- Cross shaft that lifts a pallet deck with a crank on each end; it turns half a turn and back.
- All places are from its middle. Bearings 30 x 62 x 25 sit with their centres at ±318.5; their inner rings turn with the shaft and have 1 mm corners, and their seals begin above 36 mm diameter.
- Cranks: 25 bore, 30 wide, inner faces at ±344, keys 8 x 7 x 25. Their rollers take up to 6.1 kN each at ±383, on a throw of 22.5.
- Sprockets: 40 bore, keys 12 x 8 x 50 centred at 269. One shaft in the machine has a sprocket on both sides, the other on the left only; dealers should stock one spare.
- 400 a year, in dry warehouses.

The overhung roller governs: 6.1 kN at 64.5 mm from the bearing's middle is 393 N m, or 148 MPa in a 30 mm journal. At the crank's keyseat, 37 mm from the load, the 25 mm seat sees about 180 MPa. That bending comes back with every lift, so I take 42CrMo4, bought quenched and tempered.

The middle stays at the bar's 40 mm, which fits the sprockets. Only the ends are turned. The journals are ground to 30.01, tight in the inner rings, because a loose ring would creep under a load that it turns against. Each runs into a 36 mm shoulder, clear of the seal, with a ground radius of 0.8 that the ring's corner passes. The step to the crank's seat stays sharp; its life is to be tested.

Both ends are alike, with four keyseats in all, so one shaft serves both places and one keyseat stays empty on the second.

CAD program (FreeCAD, mm):

```python
"""Lift shaft."""

import FreeCAD as App
import Part
from FreeCAD import Vector

KEYS = {19: (6, 6, 3.5), 22: (6, 6, 3.5), 25: (8, 7, 4), 32: (10, 8, 5), 40: (12, 8, 5)}  # DIN 6885 by shaft: width, height, depth in the shaft
RIB_X = 322
SHAFT_D = 40
SHOULDER_D = 36
BEARING_BORE = 30
BEARING_W = 25
JOURNAL_D = BEARING_BORE + 0.01  # ground to k6: the inner rings turn under their load, and must sit tight
JOURNAL_ROOT_R = 0.8
FLANGE_T = 10
SPIGOT_L = 18
LIP_T = 2
HOUSING_NOSE_L = 12
BEARING_FLOAT = 4
BEARING_AT = FLANGE_T + HOUSING_NOSE_L - LIP_T - BEARING_FLOAT - BEARING_W  # the bearing's face next to the crank, measured inward from its housing's seat at RIB_X
CRANK_X = RIB_X + SPIGOT_L + BEARING_FLOAT
CRANK_T = 30
CRANK_BORE = 25
CRANK_SEAT_D = 24.98
LIFT_KEY_X = 269
HUB_KEY_L = 50
CRANK_KEY_L = 25
SIDES = (1, -1)

shoulder, end = RIB_X - BEARING_AT - BEARING_W, CRANK_X + CRANK_T - 1


def shoulder_profile(z):
    return [(JOURNAL_D / 2, z), (SHOULDER_D / 2, z), (SHAFT_D / 2, z - (SHAFT_D - SHOULDER_D) / 2)]


def lift_shaft_profile():
    """Corners (radius, z) of the shaft's upper half, from its end inward."""
    return [(CRANK_SEAT_D / 2 - 1, end), (CRANK_SEAT_D / 2, end - 1), (CRANK_SEAT_D / 2, CRANK_X), (JOURNAL_D / 2 - 0.5, CRANK_X), (JOURNAL_D / 2, CRANK_X - 0.5), *shoulder_profile(shoulder)]


def keyseat(z, d, length):
    """The round-ended cutter of a keyseat on the +y side of a shaft of diameter d, centred at z."""
    width, height, depth = KEYS[d]
    r, y = width / 2, d / 2 - depth
    low, high = z - length / 2 + r, z + length / 2 - r
    wire = Part.Wire([
        Part.LineSegment(Vector(r, y, low), Vector(r, y, high)).toShape(),
        Part.Arc(Vector(r, y, high), Vector(0, y, high + r), Vector(-r, y, high)).toShape(),
        Part.LineSegment(Vector(-r, y, high), Vector(-r, y, low)).toShape(),
        Part.Arc(Vector(-r, y, low), Vector(0, y, low - r), Vector(r, y, low)).toShape(),
    ])
    return Part.Face(wire).extrude(Vector(0, height, 0))


LIFT_KEYSEATS = [(side * x, d, length) for side in SIDES for x, d, length in ((LIFT_KEY_X, SHAFT_D, HUB_KEY_L), (CRANK_X + CRANK_T / 2 - 0.5, CRANK_BORE, CRANK_KEY_L))]
profile = lift_shaft_profile()

corners = [(0, end), *profile, *[(r, -z) for r, z in reversed(profile)], (0, -end), (0, end)]
half_section = Part.Face(Part.makePolygon([Vector(r, 0, z) for r, z in corners]))
part = half_section.revolve(Vector(0, 0, 0), Vector(0, 0, 1), 360)

# journal roots
roots = [
    e for e in part.Edges
    if isinstance(e.Curve, Part.Circle)
    and abs(e.Curve.Radius - JOURNAL_D / 2) < 1e-4
    and abs(abs(e.Curve.Center.z) - shoulder) < 1e-4
]
part = part.makeFillet(JOURNAL_ROOT_R, roots)

for z, d, length in LIFT_KEYSEATS:
    part = part.cut(keyseat(z, d, length))

result = part
Part.show(result)
```
